- Last gear of a drone camera's tilt drive. It turns the camera, but must let go when a child twists the camera by hand, and then work again.
- It must hold the motor's stall of 40 mN m and slip well below 140, where the teeth would fail.
- Datum: tilt axis, x outward from the shoulder of the camera's pivot.
- Pivot end: a hexagon 4 mm across flats, corners turned to 4.4 mm, from x 0 to 3.1, with a lead-in.
- Driving pinion: 12 teeth, module 0.5, 20 degrees, profile shift +0.3, x 0 to 2.7, 10 mm away; the reduction is 28:12.
- Fixed ribs leave x -0.3 to 2.65 free.
- No lubrication, no adjustment; 100,000 a year.

A separate friction clutch won't fit in under 3 mm of width, so the gear is its own clutch. Two leaves, 1.2 mm thick, span the inside of the rim and press on opposite flats of the hexagon with 0.04 mm of squeeze a side. When the camera is forced, the corners push each leaf out by 2.2 - 1.96 = 0.24 mm and the gear clicks to the next flat. I estimate a slip at about 60 mN m, to be tested, since friction moves it.

Two lands between the leaves hold the hexagon by its corners in a 4.37 mm bore, so the gear stays centred while the leaves flex.

Acetal springs back well, runs dry and moulds accurately; teeth and windows are all formed in one half of the tool. The 28 teeth carry a shift of -0.3 to match the pinion at 10 mm. At 2.4 mm wide, the gear sits inside both the pinion's face and the ribs.

CAD program (FreeCAD, mm):

```python
"""Tilt gear. Its axis is z here: z = 0 lies on the pivot's shoulder, and +z is the brief's outward x."""

import FreeCAD as App
import Part
from FreeCAD import Vector
from math import acos, cos, degrees, pi, radians, sin, tan

MODULE, PRESSURE_ANGLE, SHIFT, BACKLASH = 0.5, 20, 0.3, 0.07
TILT_TEETH = 28
TILT_FACE = 2.4
CLUTCH_FLATS = 4
CLUTCH_CORNERS = 4.4
LEAF_T, LEAF_GRIP, LEAF_SLIT, GEAR_RIM_R = 1.2, 0.04, 1, 5  # two leaves of the tilt gear grip the pivot's hexagon, and click round at about 60 mN m


def polar(r, angle):
    return Vector(r * cos(radians(angle)), r * sin(radians(angle)), 0)


def gear_outline(teeth, shift):
    """Involute teeth; the first one points along +x."""
    pitch, angle = MODULE * teeth / 2, radians(PRESSURE_ANGLE)
    base, tip, root = pitch * cos(angle), pitch + MODULE * (1 + shift), pitch - MODULE * (1.25 - shift)

    def flank(r, tooth, side):
        roll = acos(min(1, base / r))
        half = (pi / 2 + 2 * shift * tan(angle) - BACKLASH / MODULE) / teeth + tan(angle) - angle - tan(roll) + roll
        return polar(r, 360 * tooth / teeth + side * degrees(half))

    start = max(base, root + 0.1)
    edges = []
    for k in range(teeth):
        rising, falling = [
            Part.Arc(*(flank(r, k, side) for r in radii)).toShape()
            for side, radii in ((-1, (start, (start + tip) / 2, tip)), (1, (tip, (start + tip) / 2, start)))
        ]
        edges += [rising, Part.makeLine(flank(tip, k, -1), flank(tip, k, 1)), falling]
        gap = [flank(start, k, 1), flank(root, k, 1), flank(root, k + 1, -1), flank(start, k + 1, -1)]
        edges += [Part.makeLine(a, b) for a, b in zip(gap, gap[1:])]
    return Part.Face(Part.Wire(edges))


def slab(x, width):
    """A slab across the whole rim, centred on x."""
    length = 3 * GEAR_RIM_R
    return Part.makeBox(width, length, TILT_FACE, Vector(x - width / 2, -length / 2, 0))


def make_tilt_gear():
    """A slip clutch: two leaves across the rim grip flats of the trunnion's hexagon, and two lands between them centre it by its corners."""
    inner = CLUTCH_FLATS / 2 - LEAF_GRIP
    gear = gear_outline(TILT_TEETH, -SHIFT).extrude(Vector(0, 0, TILT_FACE))

    # the cylinder's seam is turned to +y, where the lands take it away
    windows = Part.makeCylinder(GEAR_RIM_R, TILT_FACE).rotated(Vector(0, 0, 0), Vector(0, 0, 1), 90)
    for s in (1, -1):
        windows = windows.cut(slab(s * (inner + LEAF_T / 2), LEAF_T))
    windows = windows.cut(slab(0, 2 * (inner - LEAF_SLIT)))
    corners = [
        e for e in windows.Edges
        if e.BoundBox.XLength < 0.01 and e.BoundBox.YLength < 0.01
        and abs(e.CenterOfMass.x) > 0.5 and abs(e.CenterOfMass.y) > 1
    ]
    windows = windows.makeFillet(0.35, corners)

    bore = Part.makeCylinder(CLUTCH_CORNERS / 2 - 0.015, TILT_FACE).common(slab(0, 2 * inner - LEAF_SLIT))
    return gear.cut(windows).cut(bore)


result = make_tilt_gear()
Part.show(result)
```
